In a robot's two largest joints, a motor drives the reducer through its hollow middle. This gear makes the link; 3,000 a year for two joints per robot. Positions in mm from the motor's flange.

- Motor shaft: Ø19, 35 long, 6 mm key, M6 thread in its end. The motor's pilot stands 3 high.
- Lip seal for Ø30, from 4 to 11, with its lip at about 9.
- Reducer: opening Ø36 up to 44, then Ø24.
- Two driven gears of 54 teeth, module 1, pressure angle 20°, 36 from the axis, from 80 to 90.
- Ratio 3 to 1.
- Peak torque 10 N m both ways, up to 4,400 rpm, in grease.
- The gear must come out with the motor.

A ratio of 3 to 54 teeth means 18 teeth of module 1, with a 20 mm tip circle that passes the Ø24 opening. The teeth run from 79 to 91, 1 mm past the driven gears at each end. Two meshes share the torque: 10 / 2 / 0.009 = 560 N each.

At 4,400 rpm the seal's lip slides at 7 m/s. Teeth and hub both need a hard skin, so the piece is 16MnCr5: turned, slotted, hobbed and case-hardened, with bore and seal track ground.

The Ø30 hub starts at 6, clear of the pilot, and ends at 42, before the opening narrows. That end goes through the seal first, and a sharp edge there would cut the lip when the motor is fitted. So the hub tapers from Ø30 to Ø27 over its last 4 mm, from 38 to 42, with both edges of the taper rounded to 1 mm and all of it polished after hardening. Its bore seats on the shaft's end, and a wider recess there lets the keyway's slotting tool run out. A 6.6 mm hole takes a long M6 screw.

The shank is 15.2 mm, below the teeth's root, so the hob runs out freely. Peak torque puts 15 MPa of shear in it.

The part in build123d (millimetres):

```python
"""Main pinion."""

import math
from collections import namedtuple
from build123d import *

CLEAR = {3: 3.4, 4: 4.5, 5: 5.5, 6: 6.6, 8: 9, 10: 11, 12: 13.5}
Motor = namedtuple("Motor", "flange corner pcd screw pilot thick body length cap cap_length shaft reach key tap socket")
WAIST_MOTOR = Motor(100, 132, 115, 6, 95, 10, 96, 136, 66, 32, 19, 35, 6, 6, 54)
KEY = {3: (8, 1.8), 5: (12, 3), 6: (20, 3.5)}  # DIN 6885 A, by width: length, depth in the shaft
Cycloid = namedtuple("Cycloid", "flange pcd body output journal race pin_circle pin throw module cam pillar screw screw_pcd")
MAIN_REDUCER = Cycloid(172, 158, 140, 124, 112, 130, 120, 5, 1.1, 1, 26, 22, 12, 72)
PINION_TEETH = 18
BACKLASH = 0.08


def polar(r, angle):
    return r * math.cos(math.radians(angle)), r * math.sin(math.radians(angle))


def evenly(count, first=0):
    return [first + 360 * k / count for k in range(count)]


def level(z):
    return Plane.XY.offset(z)


def spun(corners, place=Location()):
    """A body of revolution from corners (r, z) or (r, z, fillet)."""
    with BuildPart() as body:
        with BuildSketch(Plane.XZ) as section:
            Polygon(*[corner[:2] for corner in corners], align=None)
            for r, z, radius in (corner for corner in corners if len(corner) == 3):
                fillet(section.vertices().sort_by_distance((r, z, 0))[0], radius)
        revolve(axis=Axis.Z)
    return body.part.moved(place)


def cut(*tools):
    for tool in tools:
        add(tool, mode=Mode.SUBTRACT)


Turned = namedtuple("Turned", "start outside inside edge", defaults=[(), 0.3])


def contour(piece, inside=False):
    """Corners (r, z) along the outside or the bore, with every sharp edge chamfered but those of a groove."""
    steps = (piece.inside or [(0, piece.outside[-1][1])]) if inside else piece.outside
    corners, start, metal = [], piece.start, 1 if inside else -1
    for k, (d, end, *cone) in enumerate(steps):
        for z, way, other in ((start, 1, k - 1), (end, -1, k + 1)):
            step = (steps[other][0] - d) * metal / 2 if 0 <= other < len(steps) else d
            groove = 0 <= other - way < len(steps) and (steps[other][0] - steps[other - way][0]) * metal > 0
            edge = piece.edge if d and step > 1.5 * piece.edge and end - start > 2 * piece.edge and not groove else 0
            rise, run = cone if cone and way > 0 else (edge, edge)
            corners += [(d / 2 + metal * rise, z), (d / 2, z + way * run)][::way] if edge else [(d / 2, z)]
        start = end
    return corners


def turned(piece, eased={}):
    """Eased gives the corners (r, z, fillet) that take the place of a sharp one outside."""
    outside = [new for corner in contour(piece) for new in eased.get(corner, [corner])]
    return spun(outside + contour(piece, inside=True)[::-1])


def involute_angle(module, teeth, r, backlash):
    """Half the angle that a 20 degree tooth spans at radius r."""
    pressure = math.radians(20)
    here = math.acos(min(module * teeth / 2 * math.cos(pressure) / r, 1))
    return math.degrees((math.pi / 2 - backlash / module) / teeth + math.tan(pressure) - pressure - math.tan(here) + here)


def spur_face(module, teeth):
    """A spur gear's outline, with a tooth on +x."""
    pitch_r = module * teeth / 2
    root, tip = pitch_r - 1.25 * module, pitch_r + module
    foot = max(root, pitch_r * math.cos(math.radians(20)))
    radii = [foot + (tip - foot) * share for share in (0, 0.15, 0.4, 0.7, 1)]
    half = [involute_angle(module, teeth, r, BACKLASH) for r in radii]
    edges = []
    for middle in evenly(teeth):
        rise, fall = ([Vector(polar(r, middle + hand * a)) for r, a in zip(radii, half)] for hand in (-1, 1))
        roots = [polar(root, middle + a) for a in (-half[0], half[0], 180 / teeth, 360 / teeth - half[0])]
        edges += [Edge.make_spline(rise), Edge.make_three_point_arc(rise[-1], polar(tip, middle), fall[-1]), Edge.make_spline(fall), Edge.make_three_point_arc(*roots[1:])]
        if foot > root:
            edges += [Edge.make_line(roots[0], rise[0]), Edge.make_line(fall[0], roots[1])]
    return Face(Wire(edges))


def hob(module, teeth, z0, z1):
    gaps = Face(Wire.make_circle(module * (teeth / 2 + 2)), [spur_face(module, teeth).outer_wire()])
    extrude(level(z0) * gaps, amount=z1 - z0, dir=(0, 0, 1), mode=Mode.SUBTRACT)


def keyway_top(shaft, width):
    return shaft / 2 - KEY[width][1] + width + 0.2


def hub_keyway(shaft, width, z0, z1):
    return Solid.make_box(keyway_top(shaft, width), width, z1 - z0, Plane((0, -width / 2, z0)))


MAIN_PINION = Turned(6, [(30, 42), (15.2, 79), (MAIN_REDUCER.module * (PINION_TEETH + 2), 91)], [(19, 31), (25.4, 35), (CLEAR[6], 91)])
HUB_LEAD_IN = {(15, 42): [(15, 38, 1), (13.5, 42, 1)]}  # a polished taper, which spreads the seal's lip as the motor is fitted
piece = MAIN_PINION
reducer = MAIN_REDUCER
motor = WAIST_MOTOR

with BuildPart() as pinion:
    add(turned(piece, HUB_LEAD_IN))
    cut(hub_keyway(motor.shaft, motor.key, piece.start, piece.inside[0][1]))
    hob(reducer.module, PINION_TEETH, piece.outside[-2][1], piece.outside[-1][1])

result = pinion.part
```
